This lever lets a spring shut a food cutter and a cam open it. It swings 17 degrees, up to 100 times a minute, inside a dry cabinet.

Datum is its pivot, with the cutter shut. The pivot's bronze bush is 22 mm outside and is pressed in. The other connections are:

- 55 mm to the front, level: a cam roller on an 8 mm stud, loaded with up to 920 N from below
- 87 mm straight up: the M8 screw that holds a push rod's ball joint, loaded with up to 550 N fore and aft
- 80 mm to the rear, level: an 8 mm hardened pin, pressed in, on which a spring cup pivots; the spring pushes it up with 470 N shut and 600 N open

The cup straddles the lever with a slot 13 mm wide, whose floor lies 14 mm below the pin. Quantity: 150 a year.

All three loads lie nearly in one plane, so a flat plate does it: 12 mm mild steel, which leaves 1 mm of play in the cup's slot. It is laser-cut in one piece and zinc plated, enough for a dry cabinet. The cut edge isn't good enough for fits, so the bores are reamed afterwards and the push rod's hole is tapped M8.

Three straight arms meet at a hub of 34 mm, which leaves 6 mm of steel round the bush at its thinnest. The arms for the roller and the push rod are 26 mm wide. The spring's arm is 24 mm, so that its round end clears the slot's floor by 2 mm.

That arm bends most just beside the hub: 600 N × 67 mm on a section of 24 × 12 mm gives 35 MPa, low enough for endless cycles. The inner corners have 5 mm radii, because a sharp notch there would start a crack.

The part in CadQuery (millimetres):

```python
"""Rocker. Its tail carries the roller, its upright arm the push rod, and its level arm the spring cup."""

import cadquery as cq

ROCKER_ARM = 87
ROCKER_TAIL = 55
SPRING_ARM = 80
ROCKER_T = 12
ROCKER_BUSH_D = 22
FOLLOWER_HOLE = 8.02
PIN_TIGHT = 0.02
CLOSER_PIN = (8, 60)

upright = (
    cq.Workplane("XY")
    .center(0, ROCKER_ARM / 2)
    .slot2D(ROCKER_ARM + 26, 26, 90)
    .extrude(ROCKER_T)
)
tail = (
    cq.Workplane("XY")
    .center(-ROCKER_TAIL / 2, 0)
    .slot2D(ROCKER_TAIL + 26, 26)
    .extrude(ROCKER_T)
)
spring_arm = (
    cq.Workplane("XY")
    .center(SPRING_ARM / 2, 0)
    .slot2D(SPRING_ARM + 24, 24)
    .extrude(ROCKER_T)
)

rocker = (
    cq.Workplane("XY")
    .circle(17)
    .extrude(ROCKER_T)
    .union(upright)
    .union(tail)
    .union(spring_arm)
    .edges("|Z")
    .edges(cq.selectors.BoxSelector((-20, -20, -1), (20, 20, ROCKER_T + 1)))
    .fillet(5)
)

rocker = (
    rocker.faces(">Z")
    .workplane(origin=(0, 0, 0))
    .pushPoints([(0, 0)])
    .hole(ROCKER_BUSH_D)
    .pushPoints([(0, ROCKER_ARM)])
    .hole(8)
    .pushPoints([(-ROCKER_TAIL, 0)])
    .hole(FOLLOWER_HOLE)
    .pushPoints([(SPRING_ARM, 0)])
    .hole(CLOSER_PIN[0] - PIN_TIGHT)
)

result = rocker
```
